The carrier joins a robot's thumb to the shaft that swings it. Datum: the swing axis on the shaft's head; y to the back, z up.

- Shaft head: 19 mm flange, 5 mm pilot 2.5 high, 2.5 mm dowel at 6.8 mm radius on the -x side, M2.5 threads on the same radius at 220, 270 and 320°.
- Thumb: 16 mm wide, on a 3 mm pin at y 20, z 20. Below this pin its tail sweeps out to 22.3 mm from it, and the base must stay clear. Two links, each 1.5 mm thick and just inside the thumb's sides, push on separate 2.5 mm pins at y 12, z 19.9, with 120 N each. Nothing may cross between them. A third link hangs on a 2.5 mm pin at y 25.3, z 18.5.
- Cover: M2 screws at x ±13.8, y 0.
- Stops on the housing: they reach out to 12.5 mm radius, below z -3.6. Inside 9.2 mm the housing itself is in the way. The carrier meets them on its -x side with faces 1.5 mm either side of y 0, at 0.93 N m.

The thumb's pad pushes back with 21 N, 84 mm up. 200 a year.

The thumb sits between two arms that rise from a flat base. All is one piece of 7075, milled in four set-ups and anodised.

The stop lug is the reason for 7075. It is 3 x 3 mm and hangs 6 mm below the base. At 0.93 N m it takes 83 N about 4.8 mm from its root: 398 / 4.5 = 89 MPa on every overrun. 7075 bears that more than five times over, 6061 only about three times, and a thumb that arrives at speed hits harder.

The arms are 2 mm thick with 16.2 mm between them. The push pins stand out from one side only, and in 2 mm they would work loose. Bosses lengthen their seats to 4.4 mm, which brings the edge pressure from about 160 down to 55 MPa.

The base is 3.5 mm thick. Its round front covers the shaft's head, and a bar 31.6 mm wide takes the cover's screws. The three M2.5 screws stand in front of the thumb. The 21 N at the pad loads the worst of them with about 70 N.

The part in build123d (millimetres):

```python
"""Thumb carrier. The origin is on the swing axis, 7 mm above the shaft's head: z here is 7 less than in the brief."""

import math
from build123d import *

LEAD_IN = 0.3  # chamfer at the mouths of bores
SLIDE_GAP = 0.05  # half the gap on each side between cut metal faces
PIVOT_D, LINK_PIN_D = 3, 2.5  # ISO 8734 dowel pins
PIN_PLAY, PIN_PRESS = 0.03, 0.02  # running holes are reamed so much over their pin, holding ones so much under it
PIVOT_SEAT, LINK_PIN_SEAT = PIVOT_D - PIN_PRESS, LINK_PIN_D - PIN_PRESS
CLEAR = {1.6: 1.8, 2: 2.2, 2.5: 2.8, 3: 3.4}  # clearance holes by thread
BOSS_R = 2.5
SHORT_PIN_L = 6
ROOT_L = 31.2
WELL_X = 13.8
WORM_Z = -16
GEARBOX_H = 10.8
GEARBOX_TOP = WORM_Z + GEARBOX_H / 2
LUG_W = 3
LUG_SPAN = (9.9, 12.9)
LUG_END = -13
FLANGE_T = 0.6
HEAD_D = 19
HEAD_T = 2.7
HEAD_STEP = (10.6, 0.3)
PILOT_D = 5
HEAD_CIRCLE, HEAD_SCREW_ANGLES, HEAD_DOWEL_ANGLE = 6.8, (220, 270, 320), 180
HEAD_TOP = GEARBOX_TOP + FLANGE_T + HEAD_STEP[1] + HEAD_T
BEND_AT = (20, 13)
THUMB_CLOSED = 4
CARRIER_W, CARRIER_BASE, CARRIER_TOP, CARRIER_ARM_R = 20.2, (31.6, 9, 3), HEAD_TOP + 3.5, 3.6
THUMB_W = 16
CARRIER_GAP = THUMB_W + 4 * SLIDE_GAP
PUSH_ARM = (8, 87)
PUSH_LINK_T = 1.5
PUSH_BOSS_D = 6
TAIL_W = THUMB_W - 2 * PUSH_LINK_T - 4 * SLIDE_GAP
PUSH_BOSS_W = TAIL_W + 4 * SLIDE_GAP + 2 * SHORT_PIN_L
THUMB_ANCHOR_ARM = (5.5, -110)


def polar(radius, angle, centre=(0, 0)):
    """The point at that angle from +Z towards -Y."""
    return centre[0] - radius * math.sin(math.radians(angle)), centre[1] + radius * math.cos(math.radians(angle))


def bearing(start, end):
    return math.degrees(math.atan2(start[0] - end[0], end[1] - start[1]))


def turned(point, angle, centre=(0, 0)):
    return polar(math.hypot(*point), bearing((0, 0), point) + angle, centre)


THUMB_ANCHOR = polar(*THUMB_ANCHOR_ARM)
CARRIER_ANCHOR = turned(THUMB_ANCHOR, THUMB_CLOSED, BEND_AT)
PUSH_PIN = turned(polar(*PUSH_ARM), THUMB_CLOSED, BEND_AT)
*HEAD_SCREWS, HEAD_DOWEL = [polar(HEAD_CIRCLE, a - 90) for a in (*HEAD_SCREW_ANGLES, HEAD_DOWEL_ANGLE)]


def across(point, x=0):
    """Turns Z along +X at a point of the side view."""
    return Location((x, *point), (0, 90, 0))


def contour(*circles):
    """The face inside a band laid anticlockwise round circles (u, v, radius): radius 0 is a corner, a negative one a hollow."""
    runs = []
    for (u0, v0, r0), (u1, v1, r1) in zip(circles, circles[1:] + circles[:1]):
        out = math.atan2(v1 - v0, u1 - u0) - math.acos((r0 - r1) / math.hypot(u1 - u0, v1 - v0))
        runs.append([Vector(u + r * math.cos(out), v + r * math.sin(out)) for u, v, r in ((u0, v0, r0), (u1, v1, r1))])
    edges = []
    for (start, end), (following, _) in zip(runs, runs[1:] + runs[:1]):
        edges.append(Edge.make_line(start, end))
        if (following - end).length > 1e-6:
            edges.append(Edge.make_tangent_arc(end, end - start, following))
    return Face(Wire(edges))


def round_body(*steps):
    """A solid turned about Z through (diameter, z) points."""
    with BuildPart() as body:
        with BuildSketch(Plane.XZ):
            Polygon((0, steps[0][1]), *[(d / 2, z) for d, z in steps], (0, steps[-1][1]), align=None)
        revolve(axis=Axis.Z)
    return body.part


def pin_hole(d, length, lead=LEAD_IN):
    """A through hole with a lead-in at each end, about its middle."""
    return round_body((d + 2 * lead, -length / 2), (d, lead - length / 2), (d, length / 2 - lead), (d + 2 * lead, length / 2))


def carrier_plan():
    """The carrier's base: a bar for the root cover's screws, with a round front that covers the shaft's head."""
    wide, deep, r = CARRIER_BASE
    x, y = wide / 2 - r, deep / 2 - r
    return contour((x, y, r), (-x, y, r), (-x, -y, r), (0, 0, HEAD_D / 2), (x, -y, r))


back, front, thick = CARRIER_BASE[1] / 2, -HEAD_D / 2, CARRIER_TOP - HEAD_TOP
with BuildPart() as carrier:
    with BuildSketch(Plane.YZ):  # the two arms
        add(contour((front, HEAD_TOP, 0), (back, HEAD_TOP, 0), (*CARRIER_ANCHOR, BOSS_R), (*BEND_AT, CARRIER_ARM_R), (*PUSH_PIN, CARRIER_ARM_R), (front, CARRIER_TOP, 0)))
    extrude(amount=CARRIER_W / 2, both=True)
    with Locations(across(PUSH_PIN)):
        Cylinder(PUSH_BOSS_D / 2, PUSH_BOSS_W)
    Box(CARRIER_GAP, 2 * ROOT_L, 2 * ROOT_L, mode=Mode.SUBTRACT)
    with BuildSketch(Plane.XY.offset(HEAD_TOP)):  # their feet end with the base
        Rectangle(CARRIER_W, HEAD_D, align=(Align.CENTER, Align.MAX))
        add(carrier_plan(), mode=Mode.SUBTRACT)
    extrude(amount=ROOT_L, mode=Mode.SUBTRACT)
    with BuildSketch(Plane.XY.offset(HEAD_TOP)):
        add(carrier_plan())
        with Locations((-WELL_X, 0), (WELL_X, 0)):
            Circle(2 / 2, mode=Mode.SUBTRACT)  # M2
        with Locations(*HEAD_SCREWS):
            Circle(CLEAR[2.5] / 2, mode=Mode.SUBTRACT)
    extrude(amount=thick)
    for point, d in (((0, 0), PILOT_D), (HEAD_DOWEL, LINK_PIN_D + PIN_PLAY)):
        with Locations((*point, HEAD_TOP)):
            add(round_body((d + 2 * LEAD_IN, 0), (d, LEAD_IN), (d, thick)), mode=Mode.SUBTRACT)
    with Locations((-LUG_SPAN[0], 0, HEAD_TOP)):
        Box(LUG_SPAN[1] - LUG_SPAN[0], LUG_W, HEAD_TOP - LUG_END, align=(Align.MAX, Align.CENTER, Align.MAX))
    for point, d, length in ((BEND_AT, PIVOT_SEAT, CARRIER_W), (CARRIER_ANCHOR, LINK_PIN_SEAT, CARRIER_W), (PUSH_PIN, LINK_PIN_SEAT, PUSH_BOSS_W)):
        with Locations(across(point)):
            add(pin_hole(d, length), mode=Mode.SUBTRACT)

result = carrier.part
```
